A motor pod hangs under the tubular elbow of a robot arm, and a toothed belt runs from the pod's front up into the tube. The belt must be covered.

Datum: the centre of the pod's flat front face; forward is away from the pod.
- The pod is 70 mm across.
- The pulley, with its belt, is 31 mm across at most and ends 11.6 mm ahead of the face. It turns at up to 3,400 rpm.
- M3 threads, 6.5 mm deep, 10 mm down and 22 mm to each side.
- The tube's axis is parallel, 63 mm up. The tube is 84 mm across, and from 28 to 54 mm ahead it widens to 97 mm.
- The corner between pod and tube should be faired at both sides.
- The elbow's cross axis is 63 mm up and 28 mm behind the face. Stay within 107 mm of it, as a fixed wall passes there.
- 100 a year, indoors.

Two limits shape the cap: the pulley's end inside, and the wall that passes outside. It is 17 mm deep with 2.5 mm walls, so its inside is 14.5 mm deep and clears the pulley by 2.9 mm. A sharp lower front edge would lie √(45² + 98²) = 107.8 mm from the elbow's axis. A 5 mm radius brings that to about 106 mm.

Toward the tube the cap is cut to the tube's own shape with a small gap, and there the belt passes through. Two horns run forward along the tube's underside and fair the corner. They end in small flat lands, because a sintered edge that thins to nothing would crumble.

Two posts, 8 mm across, carry the long M3 screws and stay over 4 mm clear of the pulley. This mix of curves suits sintered PA12, which needs no tool.

The model, in FreeCAD:

```python
"""Pod cap. Covers the roll belt; its horns run out against the elbow's tube.

The origin is where the elbow's cross axis meets the tube's axis, with x forward and z up; the centre of the pod's front face is at (28, 0, -63).
"""

import math
import FreeCAD as App
import Part
from FreeCAD import Vector

X, Y, Z = Vector(1, 0, 0), Vector(0, 1, 0), Vector(0, 0, 1)


def lean(depth):
    """How far a cast face leans over a depth."""
    return depth * math.tan(math.radians(DRAFT))


STOCK = 2
DRAFT = 1.5  # degrees, on the cast faces that lie along the draw of their core box
BOSS_D = 95
ELBOW_HALF, ELBOW_NOSE, ELBOW_TUBE, ELBOW_WAIST = 49, 104, 97, 84
POD_D, POD_Z, POD_X, POD_CAP_X = 70, -63, (-40, 28), 45  # houses the roll motor
POD_SCREWS = [(-22, POD_Z - 10), (22, POD_Z - 10)]
HORN_RIDGE, HORN_HEEL = [(POD_CAP_X, -63), (55, -53), (71, -45)], [(POD_CAP_X, 10.5), (78, 17)]  # lands on the edges of the cap's horns: x, z and x, y


def polygon(points):
    """A closed wire through the points."""
    return Part.makePolygon(points + points[:1])


def rod(d, x0, x1, spots):
    """Cylinders along x, from x0 to x1, at spots of (y, z)."""
    return [Part.makeCylinder(d / 2, x1 - x0, Vector(x0, y, z), X) for y, z in spots]


def spun(origin, axis, out, points, rounds=None):
    """Revolves a half section of (radius, height) about an axis; rounds: {corner's number: radius}."""
    rounds = rounds or {}
    corners = [origin + out * radius + axis * height for radius, height in points]
    edges = []
    last = corners[0]
    for i in range(1, len(corners)):
        corner = corners[i]
        if i in rounds:
            radius = rounds[i]
            back = (corners[i - 1] - corner).normalize()
            ahead = (corners[(i + 1) % len(corners)] - corner).normalize()
            half = back.getAngle(ahead) / 2
            reach = radius / math.tan(half)
            first, end = corner + back * reach, corner + ahead * reach
            middle = corner + (back + ahead).normalize() * (radius / math.sin(half) - radius)
            edges.append(Part.LineSegment(last, first).toShape())
            edges.append(Part.Arc(first, middle, end).toShape())
            last = end
        else:
            edges.append(Part.LineSegment(last, corner).toShape())
            last = corner
    edges.append(Part.LineSegment(last, corners[0]).toShape())
    return Part.Face(Part.Wire(edges)).revolve(origin, axis, 360)


def elbow_tube():
    waist, tube = ELBOW_WAIST / 2, ELBOW_TUBE / 2
    points = [(0, 0), (waist, 0), (waist, 56), (tube, 82), (tube, ELBOW_NOSE), (0, ELBOW_NOSE)]
    return spun(Vector(), X, Y, points, {2: 40, 3: 25})


def elbow_skin():
    """The elbow's barrel and tube, where the cap meets them."""
    r, end = BOSS_D / 2, ELBOW_HALF + STOCK
    barrel = spun(Vector(), Y, X, [(0, -end), (r, -end), (r + lean(end), 0), (r, end), (0, end)])
    skin = barrel.fuse(elbow_tube())
    return skin.makeFillet(7, [e for e in skin.Edges if isinstance(e.Curve, Part.BSplineCurve)])


r, start = POD_D / 2, POD_X[1]
pod = Vector(0, 0, POD_Z)
cap = spun(pod, X, Y, [(0, start), (r, start), (r, POD_CAP_X), (0, POD_CAP_X)], {2: 5})

sections = []
for x, half, low in ((POD_CAP_X - 4, 31, POD_Z - 9), (78, 17, -47)):
    sections.append(polygon([Vector(x, -half + 3, low), Vector(x, half - 3, low), Vector(x, half, -33), Vector(x, -half, -33)]))
cap = cap.fuse(Part.makeLoft(sections, True, False))
cap = cap.cut(Part.makeCone(26, 28, 90 - POD_CAP_X, Vector(POD_CAP_X, 0, POD_Z - 4), X))

arc = [Vector(x, -r, z) for x, z in HORN_RIDGE]
waste = [
    arc[-1],
    Vector(HORN_RIDGE[-1][0], -r, 0),
    Vector(ELBOW_NOSE, -r, 0),
    Vector(ELBOW_NOSE, -r, POD_Z - r),
    Vector(POD_CAP_X, -r, POD_Z - r),
    arc[0],
]
ridge = Part.Wire([Part.Arc(*arc).toShape()] + [Part.LineSegment(a, b).toShape() for a, b in zip(waste, waste[1:])])
cap = cap.cut(Part.Face(ridge).extrude(Y * (2 * r)))

heel = polygon([Vector(x, -y, 0) for x, y in HORN_HEEL] + [Vector(x, y, 0) for x, y in HORN_HEEL[::-1]])
cap = cap.cut(Part.Face(heel).extrude(Z * POD_Z))
cap = cap.cut(elbow_skin().translated(Vector(0, 0, -0.6)))

hollow = spun(pod, X, Y, [(0, start), (r - 2.5, start), (r - 2.5, POD_CAP_X - 2.5), (0, POD_CAP_X - 2.5)], {2: 2.5})
for post in rod(8, start, POD_CAP_X, POD_SCREWS):
    hollow = hollow.cut(post)
cap = cap.cut(hollow)
for hole in rod(3.5, start, POD_CAP_X + 1, POD_SCREWS):
    cap = cap.cut(hole)

result = cap.removeSplitter()
Part.show(result)
```
